- Needed: 200 black cover sleeves a year for the wrist half of a prosthetic forearm, each for one wearer's shape.
- Datum: wrist axis, x negative toward the elbow.
- Underneath: a tapering forearm skin, 45 mm in diameter at its end (x = -2), 50.6 mm wide at -50 and 57 mm at -100. The sleeve is pushed on from the wrist and bonded. The wrist's ring goes in after it, and its 45 mm collar then sits against the forearm's end.
- From x = -4.3 to the end, the forearm is stepped down to 42.4 mm, except for a key 5 mm wide at the bottom.
- An oval battery hatch, 70 x 28 mm, centred below at x = -63, is removed for service.
- Two M3 set screws at x = -11.5, 45° above and below the thumb side, go in from outside once the sleeve is on, through 3.4 mm holes in the forearm.
- Handling loads, sweat and splashes.

Adhesive has to survive a long push over a taper. The sleeve therefore stands 0.5 mm off the forearm and is bedded in adhesive, with a 1 mm wall of its own. PA12 is printed to each wearer's shape, then filled and painted.

With such a gap the taper no longer fixes its place. An inner lip, 2 mm long and 43.4 mm in bore, does: it stops against the forearm's step at x = -4.3. A 6 mm gap in the lip fits over the 5 mm key and sets the angle, so the hatch opening lies true.

That opening is 73.6 x 31.6 mm, which leaves 1.8 mm round the hatch. Two 3.4 mm holes let the wrist's set screws and their key through. The lip leaves the sleeve 0.5 mm of play each way, but an M3 screw has only 0.2 mm a side in its hole, so waxed 3.3 mm pins must hold these holes in line with the forearm's until the adhesive sets. The rear edge sweeps from the top near the wrist to well behind the hatch below, and is rounded to 0.8 mm.

The model, in FreeCAD:

```python
"""Front panel."""

import math
import FreeCAD as App
import Part
from FreeCAD import Vector

X = Vector(1, 0, 0)
CLEAR = {2: 2.4, 3: 3.4}
ARM = [(-232, 29, -21.5, 29), (-214, 31, -23.5, 32), (-200, 33, -29.5, 37.3), (-188, 34, -35, 36.8), (-172, 34, -36.8, 33),
       (-157, 32.5, -35.5, 29.4), (-138, 31.3, -34, 28.7), (-100, 28.5, -30.2, 27.2), (-50, 25.3, -26, 24.7), (-2, 22.5, -22.5, 22.5)]
PANEL_WALL = 1.5
RIM_R = 0.8
PANEL_GAP, PANEL_LIP, PANEL_KEY = 0.5, (43.4, -4.3, -2.3), 6  # the front panel is bedded in adhesive, and stops on a keyed rebate
ROLL = 30  # the rear edge is drawn on a plane rolled toward the little finger
FRONT_PANEL = [(-148, -45), (-140, -30), (-128, -21.5), (-118, -15.5), (-98, -4.7), (-77, 5.6), (-62, 14), (-52, 20.4), (-46, 24.7),
               (-38, 33), (-30, 45)]
HATCH_X = -63
HATCH_LENGTH = 70
HATCH_WIDTH = 28
HATCH_GAP = 1.8
INSERT_LOCK_X = -11.5
INSERT_ANGLES = (-45, 45)


def polar(radius, angle):
    return radius * math.cos(math.radians(angle)), radius * math.sin(math.radians(angle))


def curved(points, *corners):
    """A spline closed by straight lines over the corners."""
    spline = Part.BSplineCurve()
    spline.interpolate(points)
    lines = Part.makePolygon([points[-1], *corners, points[0]])
    return Part.Face(Part.Wire([spline.toShape(), *lines.Edges]))


def blend(rows, place):
    """The row at a place, on cubics through the given rows that never overshoot them."""
    k = min(max(sum(r[0] <= place for r in rows) - 1, 0), len(rows) - 2)
    step = rows[k + 1][0] - rows[k][0]
    t, row = (place - rows[k][0]) / step, []
    for i in range(len(rows[0])):
        rates = [(rows[j + 1][i] - rows[j][i]) / (rows[j + 1][0] - rows[j][0]) for j in (max(k - 1, 0), k, min(k + 1, len(rows) - 2))]
        p, q = (2 * a * b / (a + b) if a * b > 0 else 0 for a, b in zip(rates, rates[1:]))
        row.append(rows[k][i] + t * t * (3 - 2 * t) * (rows[k + 1][i] - rows[k][i]) + step * t * (1 - t) * ((1 - t) * p - t * q))
    return row


def section(rows, x, grow=0):
    """Half width, bottom and top at x, moved outward by grow."""
    row, before, after = (blend(rows, x + dx) for dx in (0, -1, 1))
    return [row[i] + way * grow * math.hypot(1, (after[i] - before[i]) / 2) for i, way in ((1, 1), (2, -1), (3, 1))]


def on_section(x, sizes, angle):
    half, bottom, top = sizes
    dz, dy = polar(1, angle)
    reach = 1 / math.hypot(dy / half, dz / ((top - bottom) / 2))
    return Vector(x, reach * dy, (bottom + top) / 2 + reach * dz)


def skin(rows, grow, ends, stations, points):
    """A smooth solid through the rows."""
    x0, x1 = ends
    wires = []
    for k in range(stations):
        t = k / (stations - 1)
        x = x0 + (x1 - x0) * (t - math.sin(2 * math.pi * t) / 10)
        sizes = section(rows, x, grow)
        fine = [on_section(x, sizes, 180 + a) for a in range(361)]
        run = [0.0]
        for a, b in zip(fine, fine[1:]):
            run.append(run[-1] + (b - a).Length)
        ring = []
        for j in range(points):
            s = run[-1] * j / points
            i = sum(r <= s for r in run) - 1
            ring.append(on_section(x, sizes, 180 + i + (s - run[i]) / (run[i + 1] - run[i])))
        curve = Part.BSplineCurve()
        curve.interpolate(Points=ring, PeriodicFlag=True, Parameters=[float(j) for j in range(points + 1)])
        wires.append(Part.Wire([curve.toShape()]))
    return Part.makeLoft(wires, True, False, False, 8)


def arm_skin(grow):
    return skin(ARM, grow, (ARM[0][0], 0), 36, 20)


INSERT_WAYS = [Vector(0, *polar(1, angle)) for angle in INSERT_ANGLES]


def round_rims(piece):
    """Blends the long edges of the outer skin."""
    outside, *others = sorted(piece.Faces, key=lambda face: face.Area, reverse=True)
    rims = [edge for face in others for edge in face.Edges if edge.Length > 15]
    return piece.makeFillet(RIM_R, [edge for edge in outside.Edges if any(edge.isSame(rim) for rim in rims)])


def panel_lip(outer):
    """A ring with a gap for the key at the bottom."""
    inner, x0, x1 = PANEL_LIP
    key = PANEL_KEY / 2
    r0, r1 = inner / 2, outer / 2
    z0, z1 = -math.sqrt(r0 ** 2 - key ** 2), -math.sqrt(r1 ** 2 - key ** 2)
    edges = [
        Part.Arc(Vector(x0, key, z1), Vector(x0, 0, r1), Vector(x0, -key, z1)).toShape(),
        Part.LineSegment(Vector(x0, -key, z1), Vector(x0, -key, z0)).toShape(),
        Part.Arc(Vector(x0, -key, z0), Vector(x0, 0, r0), Vector(x0, key, z0)).toShape(),
        Part.LineSegment(Vector(x0, key, z0), Vector(x0, key, z1)).toShape(),
    ]
    return Part.Face(Part.Wire(edges)).extrude(X * (x1 - x0))


panel = arm_skin(PANEL_WALL)

front = curved([Vector(x, -50, z) for x, z in FRONT_PANEL], Vector(ARM[-1][0], -50, 45), Vector(ARM[-1][0], -50, -45))
panel = panel.common(front.extrude(Vector(0, 100, 0)).rotated(Vector(0, 0, 0), X, ROLL))
panel = panel.cut(arm_skin(PANEL_GAP))

hatch = Part.Ellipse(Vector(HATCH_X, 0, -40), HATCH_LENGTH / 2 + HATCH_GAP, HATCH_WIDTH / 2 + HATCH_GAP)
panel = panel.cut(Part.Face(Part.Wire([hatch.toShape()])).extrude(Vector(0, 0, 25)))

for way in INSERT_WAYS:
    panel = panel.cut(Part.makeCylinder(CLEAR[3] / 2, 30, Vector(INSERT_LOCK_X, 0, 0), way))

panel = round_rims(panel)
panel = panel.fuse(panel_lip(2 * ARM[-1][1] + 2 * PANEL_GAP + 0.8))

result = panel
Part.show(result)
```
